Where the rod leaves a robot's counterbalance cylinder, something must guide it, hold the oil in and keep grit out.

Zero is the front face of the steel block that you close; plus is outward. The block has a 62 mm bore and six M8 threads on a circle of 81, with screw heads 13 across. Its oil ways open into the bore from 10 behind the face inward and must stay open. The rod is 35 across, chromed, and slides at up to 0.4 m/s. The eye on its end comes no nearer than 145.

The seals are chosen: a rod seal 35 x 45 x 7, a wiper for a groove 43 x 4, and for the 62 bore a 2 mm O-ring with a back-up ring 1.4 thick. Pressure reaches 350 bar. 2,000 a year.

The rod slides directly in this piece, so I turn it from continuously cast ductile iron. Its graphite helps a chromed rod to run, and the bar is dense enough for oil.

The spigot is 61.95 across and 10 long, which ends exactly where the oil ways begin. Its groove is 4.1 wide, with the back-up ring on the outer side, away from the oil. At 1.6 deep it squeezes the O-ring by 20 %.

At 350 bar the oil pushes on 2,057 mm² with 72 kN, or 12 kN a screw. A flange 12 thick and 98 across carries that.

The rod bore is 35.12. Its 24 mm behind the rod seal do most of the guiding, and 7 more follow ahead of it. The seal's groove is 8 long for a 7 mm seal, and the wiper sits near the outer end. If the last 3 mm ahead of the wiper were bored 35.12 too, with 0.06 all round, the wiper's lip would have no way out, and the grit that it scrapes off would be held against the rod. So I open this mouth to 38, which gives the grit 1.5 all round and leaves a shoulder 2.5 high to hold the wiper.

The nose is 60 across, which leaves 4 mm beside the screw heads. The whole piece ends 36 ahead of the face, far from the eye.

The part in build123d (millimetres):

```python
"""Gland. The rod's axis is z, with plus outward; the block's front face is at z = 372."""

import math
from collections import namedtuple
from build123d import *

Holes = namedtuple("Holes", "face at d depth kind sink", defaults=("clear", None))  # kind: clear, blind, tap, tap through, ream, ream through, ream pointed
Bore = namedtuple("Bore", "face d depth lead", defaults=(0.8,))  # lead: the chamfer at its mouth
Pad = namedtuple("Pad", "face d rise", defaults=(12,))  # a round face that is milled flat, and cleared so far above it
Notch = namedtuple("Notch", "face length")  # a 90 degree vee along the face's y
Profile = namedtuple("Profile", "outside inside", defaults=((),))  # (radius, z) with z rising


def polar(r, angle, x=0.0, y=0.0):
    return x + r * math.cos(math.radians(angle)), y + r * math.sin(math.radians(angle))


def ring(pcd, count, start=0.0):
    return tuple(polar(pcd / 2, start + 360 * k / count) for k in range(count))


def up(z, x=0, y=0):
    return Plane((x, y, z), (1, 0, 0), (0, 0, 1))


def steps(start, *lands, edge=0.5, bore=False):
    """A stepped shaft or bore from lands (diameter, end); every edge that looks toward an end has a lead-in."""
    way, points = -1 if bore else 1, []
    radii = [way * d / 2 for d, _ in lands]
    for k, (d, end) in enumerate(lands):
        a, b = (max(0, min(edge, d, (radii[k] - max(others, default=-999)) / 2)) for others in (radii[:k], radii[k + 1:]))
        points += [(d / 2 - way * a, start), (d / 2, start + a)] if a > 0.2 else [(d / 2, start)]
        points += [(d / 2, end - b), (d / 2 - way * b, end)] if b > 0.2 else [(d / 2, end)]
        start = end
    return tuple(points)


def bored(start, *lands, edge=0.5):
    return steps(start, *lands, edge=edge, bore=True)


GROOVE_W = 2.7
PITCH = {3: 0.5, 4: 0.7, 5: 0.8, 6: 1, 8: 1.25, 10: 1.5, 12: 1.75, 14: 1.5, 16: 2, 18: 1.5, 24: 3, 27: 2, 48: 2, 64: 2, 75: 2}
CLEAR = {3: 3.4, 4: 4.5, 5: 5.5, 6: 6.6, 8: 9, 10: 11, 12: 13.5, 16: 17.5, 24: 25}
CENTRE = ((0, 0),)
NOTCH_DEPTH = 1.5
ROD_D = 35
BACKUP_T = 1.4
BACKED_GROOVE_W = GROOVE_W + BACKUP_T
GLAND_RING = (58.8, 62, 365)
MANIFOLD_X = (311, 372)
MANIFOLD_D = 98
GLAND_THREADS = Holes(up(MANIFOLD_X[1]), ring(81, 6), 8, 15, "tap")
GLAND = Profile(steps(362, (61.95, GLAND_RING[2]), (GLAND_RING[0], GLAND_RING[2] + BACKED_GROOVE_W), (61.95, MANIFOLD_X[1]),
                      (MANIFOLD_D, 384), (60, 408), edge=1),
                bored(362, (ROD_D + 0.12, 386), (ROD_D + 10, 394), (ROD_D + 0.12, 401), (ROD_D + 8, 405), (ROD_D + 3, 408)))  # the wide mouth lets out the grit that the wiper scrapes off
GLAND_HOLES = Holes(up(384), GLAND_THREADS.at, CLEAR[8], 12)
CUT = Mode.SUBTRACT


def outline(points, radius=0, face=Plane.XY):
    """A polygon with rounded corners."""
    turn = sum(a[0] * b[1] - a[1] * b[0] for a, b in zip(points, [*points[1:], points[0]]))
    with BuildSketch(face) as sketch:
        Polygon(*(points if turn > 0 else points[::-1]), align=None)
        if radius:
            fillet(sketch.vertices(), radius)
    return sketch.sketch


def spun(points):
    with BuildPart() as solid:
        revolve(outline(list(points), face=Plane.XZ), Axis.Z)
    return solid.part


def turn(profile):
    """Revolves a turned piece about z."""
    inside = profile.inside or ((0, profile.outside[0][1]), (0, profile.outside[-1][1]))
    revolve(outline([*profile.outside, *inside[::-1]], face=Plane.XZ), Axis.Z)


def before_reamer(d):
    return round(d - (0.2 if d <= 13 else 0.5), 1)


def cutter(feature):
    """The room that one machined feature takes, about z, with its face at z = 0."""
    if isinstance(feature, Notch):
        point, half = spun([(0, -NOTCH_DEPTH), (NOTCH_DEPTH + 0.5, 0.5), (0, 0.5)]), feature.length / 2
        with BuildPart() as vee:
            extrude(outline([(0, -NOTCH_DEPTH), (NOTCH_DEPTH + 0.5, 0.5), (-NOTCH_DEPTH - 0.5, 0.5)], face=Plane.XZ), half, both=True)
            add([Pos(0, y) * point for y in (-half, half)])
        return vee.part
    r = feature.d / 2
    if isinstance(feature, Pad):
        return spun([(0, 0), (r, 0), (r, feature.rise), (0, feature.rise)])
    floor = [(r, -feature.depth), (0, -feature.depth)]
    if isinstance(feature, Bore):
        return spun([(0, 0.2), *([(r + feature.lead + 0.2, 0.2), (r, -feature.lead)] if feature.lead else [(r, 0.2)]), *floor])
    if feature.kind == "tap":
        core, end = r - PITCH[feature.d] / 2, -feature.depth - 2 * PITCH[feature.d]
        floor = [(r, -feature.depth), (core, -feature.depth), (core, end), (0, end)]
    if feature.kind == "ream pointed":  # a 118 degree drill goes before the reamer
        core = before_reamer(feature.d) / 2
        floor = [(r, -feature.depth), (core, -feature.depth), (0, -feature.depth - 0.6 * core)]
    mouth = [(feature.sink[0] / 2, 0.5), (feature.sink[0] / 2, -feature.sink[1]), (r, -feature.sink[1])] if feature.sink else [(r, 0.5)]
    return spun([(0, 0.5), *mouth, *floor])


def machine(*features):
    """Cuts pads, bores, notches and hole patterns."""
    tools = [(feature, cutter(feature)) for feature in features]
    add([feature.face.location * Pos(*at) * tool for feature, tool in tools for at in (feature.at if isinstance(feature, Holes) else CENTRE)], mode=CUT)


def turned(profile, *features):
    with BuildPart() as piece:
        turn(profile)
        if features:
            machine(*features)
    return piece.part


result = turned(GLAND, GLAND_HOLES)
```
